A small sweeper's rear wheel turns on a bolt that is held from one side only. This part ties the bolt to the frame.
- Datum: the middle of the wheel hanger, a box tube 40 mm wide along the bolt, with 4 mm walls. Distances run outboard.
- The bolt's shank is 25 mm thick. It ends 26 mm inboard of the datum and goes on as an M20 thread with washer and nut.
- The nut must clamp this part against the inner ring of the hub's first 6205 bearing, whose face is at 32 mm. The hub turns round it, 64 mm across, from the same face.
- The wheel's load acts at 105 mm: 1,000 N, and 2,000 N over bumps, with 200 N sideways at the floor, 180 mm below the bolt.
- Wet, dirty surroundings; 400 a year.

A bump with side force puts 2,000 N × 105 mm + 200 N × 180 mm = 246 N·m into the hanger. A short plate would leave one thin wall to take it. So the boss goes right through the tube and is welded at both walls. They are 36 mm apart between centres; the outer takes about 7.8 kN and the inner 5.8 kN.

It is turned from S235, which welds easily, 40 mm across and bored 25.2 mm so the bolt slides in. It is 60 mm long, from 28 mm inboard to the bearing at 32 mm. That is 2 mm past the end of the shank, so the nut clamps the boss and not the bolt's own shoulder.

The last 4 mm are turned down to 33 mm. This nose presses on the bearing's inner ring only, and keeps the thicker barrel away from the seal and the turning hub.

CAD program (CadQuery, mm):

```python
"""Axle boss. z = 0 is its inboard end, 28 mm inboard of the hanger's middle; z runs outboard."""

import cadquery as cq

LEAD_IN = 0.5
BOSS_D, BOSS_L = 40, 60
SPIGOT_D, SPIGOT_L = 33, 4
AXLE_BOSS_BORE = 25.2

# the turned outside, with a lead-in on each free edge
outside = (
    cq.Workplane("XY")
    .circle(BOSS_D / 2)
    .extrude(BOSS_L - SPIGOT_L)
    .edges("%CIRCLE")
    .chamfer(LEAD_IN)
    .faces(">Z")
    .workplane()
    .circle(SPIGOT_D / 2)
    .extrude(SPIGOT_L)
    .faces(">Z")
    .edges()
    .chamfer(LEAD_IN)
)

# the bore, with a lead-in at both ends
result = (
    outside.faces(">Z")
    .workplane()
    .hole(AXLE_BOSS_BORE)
    .edges("%CIRCLE")
    .edges(cq.selectors.RadiusNthSelector(0))
    .chamfer(LEAD_IN)
)
```
